This is the track beam of a hand-pushed 300 kg jib. Distances run from the hinge axis, heights from the beam's underside.

- Trolley: enters from the tip and travels from 700 to 2,218 mm. It has four 60 mm wheels, 888 N each, with treads 21 to 31 mm either side of the middle and outer faces at 37 mm.
- Below the trolley a 32 mm neck hangs out, guided by two 35 mm rollers.
- A hose coil hangs inside, its top 154 mm above the wheels' track.
- Hinge: a vertical 60 mm tube at 0 passes through the top and is welded to a 20 mm plate inside, whose underside is at 27 mm. The tube runs on through the plate and ends 25 mm below the beam.
- A stiffening tube, 100 mm wide, is welded on top as far as 1,440 mm.
- Tip cap: its spigot is held at 2,379 mm, 26 mm either side, by M6 countersunk screws below and M8 set screws above.
- Inner track stop: two M6 countersunk screws at 525 mm, 18 mm either side.
- 150 a year.

A hollow section is beam, track and dust cover in one. I take 100 x 180 x 6 mm in S355, sawn to 2,440 mm. Inside it measures 88 x 168 mm, which leaves 7 mm beside the wheels and 14 mm over the coil.

The underside is slotted 36 mm wide from 572 mm to the tip, so the rollers have 0.5 mm a side. The lips carry the wheels: 888 N at 18 mm from the side wall, spread over some 60 mm, bends them to about 45 MPa. Where the stiffening tube ends, the whole beam sees about 24 MPa.

Cold-formed tube springs open when slit, so the section is hot-finished. The slot is milled.

A height of 170 mm would hold the coil with 4 mm to spare, but hot-finished tube 100 mm wide has no such standard size, and some 370 m a year won't justify a special rolling. The nearest are 150 and 180, and 150 measures 138 mm inside, 16 mm too low for the coil. Against 170, the 180 asks 10 mm of the neighbours' designers: the caps at tip and root grow by it, the stiffening tube moves up by it, and so do the slew stops on the column, which meet the beam at the seam under that tube. The brace that is welded into that tube keeps its shape and moves up with it: its bend ends only 6 mm above the tube, so a leg 10 mm shorter would sink the bend 4 mm into its hole.

At the hinge the top has a 60.4 mm hole. Below, a 76 mm wide opening lets the tube through and the welding torch reach the inner plate, and the root is notched 27 mm high, up to that plate's underside.

CAD program (build123d, mm):

```python
"""Boom."""

from build123d import *

M6 = (6, 1)
M8 = (8, 1.25)
SINK = 2.24  # head diameter of ISO 10642 over its thread
CLEAR = {5: 5.5, 6: 6.6, 8: 9, 10: 11}  # clearance holes, ISO 273
WELD_GAP = 0.2  # round a piece that is welded into a hole
CAP_T = 5  # end caps of the hollow sections
PIVOT_X = 240
BOOM_ROOT = -55
BOOM_TIP = 2410
BOOM_W, BOOM_H, BOOM_R = 100, 180, 12  # a standard size of hot-finished tube
BOOM_WALL = 6
NOTCH_X, NOTCH_H = 5, 27
ROOM_W, ROOM_X = 76, 40  # lets the torch in to the root plate
SLOT_W, SLOT_X = 36, 590  # the track's slot
POST_D = 60
TIP_T = 20  # the caps stand outside the hollow section, which then fits the machine's table
TIP_SPIGOT = 22
TIP_SCREW_Y = 26
TRACK_START = BOOM_ROOT + CAP_T
TRACK_END = BOOM_TIP - TIP_T
STOP_SCREW_X, STOP_SCREW_Y = 25, 18
BUFFER_H = 30
NEAREST_X = PIVOT_X + 700
TROLLEY_L = 240
STOP_X = NEAREST_X - PIVOT_X - TROLLEY_L / 2 - BUFFER_H
DOWN = (Align.CENTER, Align.CENTER, Align.MAX)
X, Y, Z = Vector(1, 0, 0), Vector(0, 1, 0), Vector(0, 0, 1)


def facing(origin, z_dir, x_dir=None):
    return Location(Plane(origin=origin, x_dir=x_dir, z_dir=z_dir))


def box_section(plane, w, h, wall, r):
    with BuildSketch(plane) as section:
        RectangleRounded(w, h, r)
        RectangleRounded(w - 2 * wall, h - 2 * wall, r - wall, mode=Mode.SUBTRACT)
    return section.sketch


def pocket(d, depth):
    Cylinder(d / 2, depth, align=DOWN, mode=Mode.SUBTRACT)


def sink(thread, depth):
    pocket(CLEAR[thread[0]], depth)
    Cone(0, SINK * thread[0] / 2, SINK * thread[0] / 2, align=DOWN, mode=Mode.SUBTRACT)


TIP_SCREWS = [(TRACK_END - TIP_SPIGOT / 2, side * TIP_SCREW_Y) for side in (-1, 1)]
STOP_SCREWS = [(STOP_X - STOP_SCREW_X, side * STOP_SCREW_Y) for side in (-1, 1)]

with BuildPart() as boom:
    extrude(box_section(Plane((TRACK_START, 0, BOOM_H / 2), Y, X), BOOM_W, BOOM_H, BOOM_WALL, BOOM_R), amount=TRACK_END - TRACK_START)
    with Locations((NOTCH_X, 0, 0)):
        Box(NOTCH_X - BOOM_ROOT, BOOM_W, NOTCH_H, align=(Align.MAX, Align.CENTER, Align.MIN), mode=Mode.SUBTRACT)
    with BuildSketch():
        SlotCenterPoint((0, 0), (ROOM_X, 0), ROOM_W)
        SlotCenterPoint((BOOM_TIP, 0), (SLOT_X, 0), SLOT_W)
    extrude(amount=BOOM_WALL, mode=Mode.SUBTRACT)
    with Locations((0, 0, BOOM_H)):
        pocket(POST_D + 2 * WELD_GAP, BOOM_WALL)
    with Locations(*[(x, y, BOOM_H) for x, y in TIP_SCREWS]):
        pocket(M8[0], BOOM_WALL)
    with Locations(*[facing((x, y, 0), -Z) for x, y in TIP_SCREWS + STOP_SCREWS]):
        sink(M6, BOOM_WALL)

result = boom.part
```
